Bridge between a bushing's contact and a busbar lug, carrying all the current of a bolted joint. Distances are from the contact's face.

- Contact: flat, 32 mm across.
- Lug: flat face 20 mm away, with a 16 × 20 mm slot mouth in it that may sit 3 mm off centre.
- A steel stud runs through the middle. It has a 21 mm round collar from 0 to 3 mm, a hexagon within that circle up to 10 mm, then a cone down to 12 mm across at 18 mm. The collar should centre this part.
- Load: 21 kN of clamping, 1250 A continuous, 25 kA for 1 s. Current density is held to 3.5 A/mm².
- A rubber bore of 44 mm is pushed over it afterwards and must not catch.
- It is slid on by feel, in a narrow duct.
- Yearly need: 12,000.

The smaller contact sets the current density, so the ring must cover all of it. At 36 mm outside, with 0.5 mm chamfers, the flat face overlaps the 32 mm contact by 1.5 mm all round.

The 21.5 mm bore slides over the stud's collar with 0.25 mm a side and is centred by it. The touching face is π/4 × (32² − 22.5²) = 406 mm², so 1250 A gives 3.1 A/mm² and 21 kN gives 52 MPa. The body has 655 mm².

It is turned from hard-drawn copper tube, because soft copper would creep under the clamp, and then silvered to keep contact resistance low. Both ends are faced, 20 mm apart, and chamfered alike, so it can go on either way round. The chamfers also keep the edges from catching the rubber bore if it comes on crooked.

The part in OpenSCAD (millimetres):

```openscad
// Spacer.

$fn = 96;

CONTACT_PROUD = 1.5;
TIP_X = 30;
CHAMFER = 1;
FLAT_X = TIP_X - CONTACT_PROUD;  // from the busbar's axis to the 32 mm contact of a 1250 A type C bushing
STUD_COLLAR_D = 21;
WASHER_T = 6;
SPRING_H = 3.2;
NUT_H = 10.8;
NUT_X = FLAT_X - NUT_H;
PALM_X = NUT_X - SPRING_H - WASHER_T;
SPACER_D = 36;
SPACER_BORE = STUD_COLLAR_D + 0.5;
SPACER_L = FLAT_X - PALM_X;

module make_sleeve(outside, bore, length, chamfer) {
    ro = outside / 2;
    ri = bore / 2;
    rotate_extrude()
        polygon([
            [ri + chamfer, 0],
            [ro - chamfer, 0],
            [ro, chamfer],
            [ro, length - chamfer],
            [ro - chamfer, length],
            [ri + chamfer, length],
            [ri, length - chamfer],
            [ri, chamfer]
        ]);
}

// carries the current from the type C contact to the palm, either way round
make_sleeve(SPACER_D, SPACER_BORE, SPACER_L, CHAMFER / 2);
```
